Along one side of a roller conveyor, this part guides pallets and keeps fingers out of the roller chain. Datum: x = 0 is the guide face, with the chain on its +x side; y runs along the lane from its middle; z is from the ground; mm.

- Nine rollers, 80 diameter, 127 apart, axes at z = 740, pass under the guide face.
- Chain and sprockets run at x = 25.
- Below the guard a 2 mm chain shield, x = -1 to 1, closes the chain's side. It reaches z = 766 as far as y = ±508, z = 716 as far as ±548, and z = 685 as far as ±639.
- A rail flange, top at z = 829, x = 43 to 83, has M6 threads at x = 62, y = -450, -100, 250 and 580.
- Posts stand above z = 850 from x = 66. They carry reflectors, from z = 854 up, that reach out to x = 55.8 with their screws, or photocells, from z = 922 up, that reach out to x = 53.6.
- At each end a 20 mm square shaft turns at y = ±565, z = 702.
- Walls stand at y = ±654. Inside them, from y = ±641 to ±651, stand end plates up to z = 770, and legs from x = 51 up to the posts.
- Beside each apron a removable filler plate, z = 765 to 768, ends at x = -2.5. The fixed lug under it, z = 753 to 765, ends at x = -19.5. A rail's horn, x = -7 to -1, reaches z = 690 there.
- Pallets of 1,200 kg may rub along it at 0.2 m/s.
- Hands can reach the end rollers from outside.
- It comes off for chain service; 40 a year.

Guiding and guarding need the same surface, so one bent sheet does both. It is 3 mm S235, laser-cut, folded once and powder coated. The skirt is the guide face and rises to z = 832, 52 mm above the rollers. The 72 mm ledge roofs the chain and lies on the rail's flange, where four M6 screws hold it. It reaches 6 mm under the posts, and further under their reflectors or photocells, so the guard can't lift straight out. With the screws and both filler plates off, it is raised 5 mm, over the rail's horns, and drawn 18 mm toward the lane: that clears the reflectors by 1.8 mm and the lugs by 1.5 mm. Lifted 75 mm more, its aprons are above the lugs; it is then drawn another 5 mm, past the photocells, and lifted out.

The skirt reaches down past the rollers' tops, to 2 mm above the chain shield. Scallops of 88 mm diameter let the rollers through with a gap of 4 mm, too small for a finger.

The chain's nip on the end sprockets could still be reached from the lane's mouth. An apron therefore hangs from each end of the skirt. It is notched round the square shaft, with edges 17 mm above the axis and 17 mm outside it: the shaft's corners sweep 14.1 mm. The notch is open below and toward the lane's middle, where the chain shield closes it to 17 mm from the shaft's axis. The apron's upper part runs on to y = 650, 4 mm from the wall.

CAD program (FreeCAD, mm):

```python
"""Outer guard. Its aprons keep fingers from the chain's nip on the end sprockets."""

import math
import FreeCAD as App
import Part
from FreeCAD import Vector

X, Y, Z = Vector(1, 0, 0), Vector(0, 1, 0), Vector(0, 0, 1)
CLEAR = {3: 3.2, 4: 4.5, 5: 5.5, 6: 6.6, 8: 9, 10: 11, 12: 13.5}
SHEET = 3
PLATE = 6
HALF = 660  # outer face of a side wall
INNER = HALF - PLATE
SILL = 770
END_T = 10  # end plates and legs, which take M10 threads
FIT = 3  # decks and pedestals go between the walls with this gap a side; shims, picked to suit, fill it
SPAN = INNER - FIT - END_T  # half length of rails and pedestals
RAIL_X = 85  # lane face of the inner rails
CHAIN = 15.875
STOP_Y = 565
STOP_DROP = 68
GUARD_TOP = 832
GUARD_HOLES = (-450, -100, 250, 580)
UPPER_GUARD_X = (101, 1042)
FLANGE_HOLE = 19
BAR_WAY = 17  # guards stay this far from a stop bar's axis


class Deck:
    """One level: its sill and rollers."""

    def __init__(self, sill, top, d, count, links, length):
        self.d = d
        self.z = top - d / 2
        self.ys = [(k - (count - 1) / 2) * links * CHAIN for k in range(count)]
        self.outer = RAIL_X + length
        self.stop_z = sill - STOP_DROP


UPPER = Deck(SILL, 780, 80, 9, 8, 1000)


def outline(corners, across, up):
    """A face through corners (u, v) or (u, v, radius), with u along across and v along up."""
    spots, edges, ends = [across * c[0] + up * c[1] for c in corners], [], []
    for k, (corner, p) in enumerate(zip(corners, spots)):
        if len(corner) < 3:
            ends.append((p, None, p))
            continue
        a, b = (spots[k - 1] - p).normalize(), (spots[(k + 1) % len(spots)] - p).normalize()
        half = a.getAngle(b) / 2
        reach = corner[2] / math.tan(half)
        middle = p + (a + b).normalize() * (corner[2] * (1 / math.sin(half) - 1))
        ends.append((p + a * reach, middle, p + b * reach))
    for (start, middle, end), following in zip(ends, ends[1:] + ends[:1]):
        if middle is not None:
            edges.append(Part.Arc(start, middle, end).toShape())
        if (following[0] - end).Length > 1e-6:
            edges.append(Part.LineSegment(end, following[0]).toShape())
    return Part.Face(Part.Wire(edges))


def drill(d, points, way, depth):
    """Cylinders that start at points and run along way."""
    return [Part.makeCylinder(d / 2, depth, p, way) for p in points]


def upper_guard(hole, width, side, apron=()):
    """Side guide and chain guard: its scalloped skirt is x = 0, its ledge runs toward +x. An apron may hang from each end of the skirt."""
    section = outline([(width, GUARD_TOP), (0, GUARD_TOP, 2 * SHEET), (0, SILL - 2),
                       (SHEET, SILL - 2), (SHEET, GUARD_TOP - SHEET, SHEET), (width, GUARD_TOP - SHEET)], X, Z)
    guard = section.translated(Y * (2 - SPAN)).extrude(Y * (2 * (SPAN - 2)))
    if apron:
        flap = outline(apron, Y, Z).extrude(X * SHEET)
        guard = guard.multiFuse([flap, flap.mirror(Vector(0, 0, 0), Y)])
    holes = drill(UPPER.d + 8, [Vector(SHEET, y, UPPER.z) for y in UPPER.ys], -X, SHEET)
    holes += drill(CLEAR[6], [Vector(hole, side * y, GUARD_TOP) for y in GUARD_HOLES], -Z, SHEET)
    return guard.cut(holes).removeSplitter()


near, far, over, under = UPPER.ys[-1] + UPPER.d / 2 + 3, STOP_Y + BAR_WAY, UPPER.stop_z + BAR_WAY, UPPER.stop_z - BAR_WAY + 3
top = GUARD_TOP - 4 * SHEET
apron = [(UPPER.ys[-1], top), (UPPER.ys[-1], UPPER.z), (near, UPPER.z), (near, over, 2), (far, over, 3), (far, under, 3), (SPAN - 2, under, 3),
         (SPAN - 2, SILL + 3, 2), (INNER - 4, SILL + 3, 3), (INNER - 4, top, 3)]

result = upper_guard(UPPER.outer + FLANGE_HOLE - UPPER_GUARD_X[1], 72, 1, apron)
Part.show(result)
```
